- Closes the rear opening of a clean bench's fan box, 1060 mm wide and 525 high, and comes off for work on the blowers. Datum: the opening's centre.
- M4 threads in the cabinet: rows of eight at 274.5 above and below, 154.9 apart; columns at 542 to each side, with three more threads each, 137 apart. They may be 1 mm out of place.
- Two fixed 4 mm pins at 340 to each side, 274.5 up, stand 8.8 mm out of the cabinet.
- Foam 16 mm wide runs along the screw line and is held to 3 mm by spacers. Screws have 12 mm washers.
- A stiffening rib crosses the inside from 10 to 50 mm up. Two bought pocket pulls need 90 x 32 mm cut-outs in 1.2 mm sheet.
- An M4 earth stud sits 242.5 below centre.
- Suction reaches 320 Pa if the prefilter chokes.
- 300 a year.

Suction pulls this cover onto its seal: 320 Pa over 1.084 x 0.549 m is 190 N, which the spacers and the foam's rim carry. Flat 1.21 mm steel is enough with the rib, and it suits the pulls. It is laser cut and powder coated, with no bends.

The sheet is 1104 x 569 mm, 10 mm beyond the screw line all round, so it covers the 16 mm foam with 2 mm to spare.

Twenty-two screws are tedious if any thread is out of line. Their holes are therefore 7 mm for M4, which forgives 1.5 mm, and the washers still cover them. The two pin holes are 5 mm: the panel hangs there while the first screws go in.

The pulls sit 340 mm to each side and 120 mm above the centre. That is clear of the rib, and above the panel's centre of gravity, so it hangs upright in the hands. A 4 mm hole takes the earth stud.

CAD program (CadQuery, mm):

```python
"""Service panel."""

import cadquery as cq

T = 1.21
LIP = 20
WIDTH, LEG_W = 1200, 70
KNEE = WIDTH / 2 - LEG_W
DECK_Z = 725
SILL_Z, DECK_LIP = 175, 25  # edges of the service opening
FOAM_W = 16
PANEL_HOLE, GRIP, GRIP_X = 7, (90, 32), 340  # the rear panels float on their screws; each has two grips and hangs on two pins
SCREW_IN = LIP - FOAM_W / 2
CLEAR = {3: 3.4, 4: 5, 6: 7}

SERVICE_MID_Z = (SILL_Z + DECK_Z - DECK_LIP) / 2
SERVICE_RIM = (2 * KNEE + 2 * SCREW_IN, DECK_Z - DECK_LIP - SILL_Z + 2 * SCREW_IN)
SERVICE_ROW, SERVICE_COLUMN = 8, 5
SERVICE_PINS, SERVICE_GRIPS = [[(-GRIP_X, y), (GRIP_X, y)] for y in (SERVICE_RIM[1] / 2, 120)]
EARTH_AT = (0, 195 - SERVICE_MID_Z)  # service panel

w, h = SERVICE_RIM

grips = (
    cq.Workplane("XY")
    .pushPoints(SERVICE_GRIPS)
    .rect(*GRIP)
    .extrude(T)
    .edges("|Z")
    .fillet(0.4)
)

cover = (
    cq.Workplane("XY")
    .rect(w + LIP, h + LIP)
    .extrude(T)
    .edges("|Z")
    .fillet(4)
    .faces(">Z")
    .workplane(origin=(0, 0, T))
    # Screws round the panel: the two rows, then the columns between them
    .rarray(w / (SERVICE_ROW - 1), h, SERVICE_ROW, 2)
    .hole(PANEL_HOLE)
    .rarray(w, h / (SERVICE_COLUMN - 1), 2, SERVICE_COLUMN - 2)
    .hole(PANEL_HOLE)
    .pushPoints(SERVICE_PINS)
    .hole(CLEAR[4])
    .pushPoints([EARTH_AT])
    .hole(4)
    .cut(grips)
)

result = cover
```
